- Carries one motor of a racing quadcopter. One shape must serve all four corners.
- Datum: frame centre, x aft, y right. Motor axis at (68.5, 68.5) mm.
- Motor: M3 holes on a 16 mm circle, and a 6 mm hole for the shaft's clip.
- Inner end: clamped between two flat plates, 5 mm apart to let a strap through, by an M3 screw at (25, 12.5). The plates' edge is 5.8 mm beyond that screw, toward the motor.
- A second M3 screw at (22, 0) is shared with the neighbouring arm, a mirror image across y = 0.
- A stop has its face at x = 15, from y = 0 to 6.5.
- Repair: with the first screw out and the second only slackened, the arm draws out along +y.
- Loads at the motor: 17 N up, 0.2 N m of torque, and a 50 N sideways knock.
- 1,200 a year. The shop routes sheet and stocks no carbon or glass laminate; weight matters.

Thrust bends the arm flat and a knock bends it sideways, so both thickness and width count. Without carbon, I choose phenolic laminate: aluminium of the same section would weigh nearly twice as much. It is routed from 5 mm sheet with its length along the fibres.

The shank is 8 mm wide and widens toward the root. At the plates' edge, 17 N x 65 mm gives about 31 MPa. The 50 N knock gives about 55 MPa, against roughly 100 for the laminate.

The root has a full hole for the clamp screw but only half a hole for the shared one, so it slides off sideways. Its end is flat against the stop, and its side stays 0.1 mm short of the centre line, clear of its neighbour.

Two motor screws are enough, at 12.5 N each from the torque, and they keep the pad narrow. Two of the four arms are fitted turned over, so the root's holes have 0.3 mm lead-ins on both faces.

The model, in FreeCAD:

```python
"""Arm. The origin is on the clamp screw's axis, at (25, 12.5) from the frame's centre, in the arm's lower face; x runs to the motor."""

import math
import FreeCAD as App
import Part
from FreeCAD import Vector

LEAD_IN = 0.3
M3_CLEAR = 3.1
MOTOR_PITCH = 137  # true X, 194 on the diagonal
POST_X, POST_Y = 25, 12.5
CENTRE_SCREW_X = 22
KEY_X = 14
ARM_T = 5
PLATE_T = 2
ARM_ANGLE = math.degrees(math.atan2(MOTOR_PITCH / 2 - POST_Y, MOTOR_PITCH / 2 - POST_X))
ARM_L = math.hypot(MOTOR_PITCH / 2 - POST_X, MOTOR_PITCH / 2 - POST_Y)
SHANK_W = 8
MOTOR_SCREW_PITCH, MOTOR_SCREW_ANGLE, MOTOR_BORE = 16, -45, 6  # two of the four M3 holes of a 2207 motor
PAD = [(-5.5, -SHANK_W / 2, 50), (8.5, -10.8, 3), (13.6, -9.7, 1.8), (7.5, -1.5, 25), (5, 6, 4), (-6.5, 9, 3), (-12.8, SHANK_W / 2, 8)]  # from the motor axis
FLARE_OUT, FLARE_IN = (8, -SHANK_W / 2, 40), (18, SHANK_W / 2, 100)  # where the shank starts to widen toward the root
ROOT_GAP = 0.2  # between neighbouring roots
ROOT = [(19, 12.5, 20), (KEY_X + PLATE_T / 2, 6, 2), (KEY_X + PLATE_T / 2, ROOT_GAP / 2, 0.8), (28.8, ROOT_GAP / 2, 0.8), (29.2, 7, 12), (30.7, 12.5, 12)]  # from the frame's centre


def outline(corners):
    """A polygon whose corners (x, y, radius) are rounded."""
    points = [Vector(x, y, 0) for x, y, _ in corners]
    arcs = []
    for i, (_, _, radius) in enumerate(corners):
        point = points[i]
        back = (points[i - 1] - point).normalize()
        ahead = (points[(i + 1) % len(points)] - point).normalize()
        half = back.getAngle(ahead) / 2
        inward = (back + ahead).normalize()
        reach = radius / math.tan(half)
        middle = point + inward * (radius / math.sin(half) - radius)
        arcs.append((point + back * reach, middle, point + ahead * reach))
    edges = []
    for arc, following in zip(arcs, arcs[1:] + arcs[:1]):
        edges.append(Part.Arc(*arc).toShape())
        edges.append(Part.LineSegment(arc[2], following[0]).toShape())
    return Part.Face(Part.Wire(edges))


def on_arm(x, y):
    """A point of the frame, as it lies on the rear right arm."""
    point = App.Rotation(Vector(0, 0, 1), -ARM_ANGLE).multVec(Vector(x - POST_X, y - POST_Y, 0))
    return point.x, point.y


MOTOR_SCREWS = [(ARM_L + r * math.cos(math.radians(MOTOR_SCREW_ANGLE)), r * math.sin(math.radians(MOTOR_SCREW_ANGLE))) for r in (-MOTOR_SCREW_PITCH / 2, MOTOR_SCREW_PITCH / 2)]
ROOT_SCREWS = [(0, 0), on_arm(CENTRE_SCREW_X, 0)]  # a hole for the post screw, half a hole for the centre screw


def hole(x, y, radius):
    """A cylinder that cuts right through the arm."""
    return Part.makeCylinder(radius, ARM_T + 2, Vector(x, y, -1))


def lead_ins(points, hole_d, z, way):
    """Countersinks for holes in the face at z, which looks up (1) or down (-1)."""
    return [Part.makeCone(hole_d / 2 + LEAD_IN, hole_d / 2 - LEAD_IN, 2 * LEAD_IN, Vector(x, y, z), Vector(0, 0, -way)) for x, y in points]


corners = [FLARE_OUT, *[(ARM_L + x, y, r) for x, y, r in PAD], FLARE_IN, *[(*on_arm(x, y), r) for x, y, r in ROOT]]
arm = outline(corners).extrude(Vector(0, 0, ARM_T))
for x, y in ROOT_SCREWS + MOTOR_SCREWS:
    arm = arm.cut(hole(x, y, M3_CLEAR / 2))
arm = arm.cut(hole(ARM_L, 0, MOTOR_BORE / 2))
for z, way in ((0, -1), (ARM_T, 1)):
    for cone in lead_ins(ROOT_SCREWS, M3_CLEAR, z, way):
        arm = arm.cut(cone)

result = arm
Part.show(result)
```
